The last gear of a small gearmotor also carries the robot's wheel. Datum: the case's joint plane on the output axis, Z toward the wheel.

- Driven 3:1 by an 8-tooth pinion, module 0.75, 25 degrees, profile shift +0.3, 12 mm away, at z 4.3 to 8.1. Torque is 0.39 N m at stall, 80 rpm free.
- Outer bearing: a plain 5.55 mm bore from z 8.5 to 11.3. The case floor is at z 8.2.
- Inner bearing: a 2.6 mm bore from z -0.5 to -7.9. Another gear, bored 2.6 mm, idles on the same axis up to z 4.7.
- Wheel socket: for a shaft 5.4 mm round and 3.7 across flats, z 11.8 to 18.3.
- The wheel, centred at z 27.3, adds 4 N of weight and 4 N of side force at 32.5 mm radius.
- Runs in grease. 8,000 a year.

The inner end must be slim, since another gear idles on it, yet stiff. I make it a 2.5 x 18 mm steel pin and mould gear and shaft over it in one piece of acetal, which slides well in the outer bore. The plastic grips 5.4 mm of the pin, and 12.6 mm stands free.

The wheel has 24 teeth and is 3.2 mm wide; at stall it takes 390/9 = 43 N. Its roots are fully rounded. A low collar, 7.6 mm across, is the thrust face and keeps the teeth off the case floor.

Where the shaft leaves the case, 4 x 32.5 + 4 x 16 = 194 N mm bends the flatted section, about 20 MPa. The flats run 7 mm, to the end. A 1.8 mm core, 6.5 mm deep, thins the heavy section there so it sinks less, and stops 1.6 mm short of the steel pin. The gate sits in a dimple in the gear's back, so its stub can't rub.

CAD program (CadQuery, mm):

```python
"""Output gear."""

from math import acos, cos, pi, radians, sin, tan
import cadquery as cq


class Teeth:
    def __init__(self, module, count, angle, shift, tip, root):  # pressure angle, profile shift, tip and root radius
        self.module, self.count, self.angle = module, count, angle
        self.shift, self.tip, self.root = shift, tip, root


DRAFT, BORE_DRAFT = 1, 0.5
CASE_T = 18.6
CASE_FLOOR = 1.1
COLLAR_D = 7.6
LEAD_IN = 0.3
COARSE_WHEEL = Teeth(0.75, 24, 25, -0.3, 9.55, 7.9)
BACKLASH = 0.05  # off each tooth
END_PLAY = 0.1
OUTPUT_WHEEL = (4.8, 8)
GEAR_TOP = CASE_T / 2 - CASE_FLOOR - END_PLAY
GATE_R, GATE_SINK_D, GATE_SINK_H = 5, 2.4, 0.4  # each wheel's gate is sunk in its back, away from the thrust faces
JOURNAL_D, JOURNAL_L, JOURNAL_Z = 2.5, 18, -7.8  # a steel pin is the inner end of the output shaft, and its end takes the wheel's push
SHAFT_D = 5.4
SHAFT_FLATS = 3.7
SHAFT_OUT = 9
FLATS_L = 7
SHAFT_CORE_D = 1.8
SHAFT_END, SHAFT_CORE_L = CASE_T / 2 + SHAFT_OUT, 6.5


def cone(d, z0, z1, draft=DRAFT):
    """A drafted boss or core, d across at z0 and narrowing toward z1."""
    height = abs(z1 - z0)
    direction = cq.Vector(0, 0, 1 if z1 > z0 else -1)
    return cq.Workplane(
        obj=cq.Solid.makeCone(d / 2, d / 2 - height * tan(radians(draft)), height, cq.Vector(0, 0, z0), direction)
    )


def flatted(r, flat, z, length):
    """A round bar with two flats, at +Y and -Y."""
    plane = cq.Workplane("XY", origin=(0, 0, z))
    return plane.circle(r).extrude(length).intersect(plane.rect(3 * r, 2 * flat).extrude(length))


def involute(angle):
    return tan(angle) - angle


def base_radius(teeth):
    return teeth.module * teeth.count / 2 * cos(radians(teeth.angle))


def half_tooth(teeth, r):
    """Half the angle of a tooth at radius r."""
    angle = radians(teeth.angle)
    thick = teeth.module * (pi / 2 + 2 * teeth.shift * tan(angle)) - BACKLASH
    return thick / (teeth.module * teeth.count) + involute(angle) - involute(acos(min(base_radius(teeth) / r, 1)))


def spur(teeth, turn, z):
    """An involute gear's outline with fully rounded roots, and a tooth at the angle turn."""
    step = 2 * pi / teeth.count
    foot = teeth.root * (1 + step / 2 - half_tooth(teeth, teeth.root))
    flank = [(r, half_tooth(teeth, r)) for r in (foot + (teeth.tip - foot) * t for t in (0, 0.15, 0.4, 0.7, 1))]
    polar = lambda r, a: (r * cos(a), r * sin(a))
    outline = cq.Workplane("XY", origin=(0, 0, z)).moveTo(*polar(foot, radians(turn) - flank[0][1]))
    for k in range(teeth.count):
        a = radians(turn) + k * step
        rising, falling = ([polar(r, a + s * h) for r, h in flank] for s in (-1, 1))
        outline = (
            outline.spline(rising[1:], includeCurrent=True)
            .lineTo(*falling[-1])
            .spline(falling[-2::-1], includeCurrent=True)
            .threePointArc(polar(teeth.root, a + step / 2), polar(foot, a + step - flank[0][1]))
        )
    return outline.close()


def large_gear(teeth, z0, z1):
    return spur(teeth, 90, z0).extrude(z1 - z0).cut(gate_dimple(z0))


def gate_dimple(z):
    return cone(GATE_SINK_D, z, z + GATE_SINK_H, 30).translate((0, -GATE_R, 0))


def dowel(d, length):
    return cq.Workplane("XY").circle(d / 2).extrude(length).edges("%CIRCLE").chamfer(d / 10)


def make_journal_pin():
    return dowel(JOURNAL_D, JOURNAL_L)


shoulder, journal = SHAFT_END - FLATS_L, make_journal_pin()
gear = (
    large_gear(COARSE_WHEEL, *OUTPUT_WHEEL)
    .union(cone(COLLAR_D, OUTPUT_WHEEL[1], GEAR_TOP))
    .union(cone(SHAFT_D + 2 * (shoulder - GEAR_TOP) * tan(radians(BORE_DRAFT)), GEAR_TOP, shoulder, BORE_DRAFT))
    .union(flatted(SHAFT_D / 2, SHAFT_FLATS / 2, shoulder, FLATS_L))
    .faces(">Z")
    .edges()
    .chamfer(LEAD_IN)
    .cut(cone(SHAFT_CORE_D, SHAFT_END, SHAFT_END - SHAFT_CORE_L, BORE_DRAFT))
    .cut(journal.translate((0, 0, JOURNAL_Z)))
)

result = gear
```
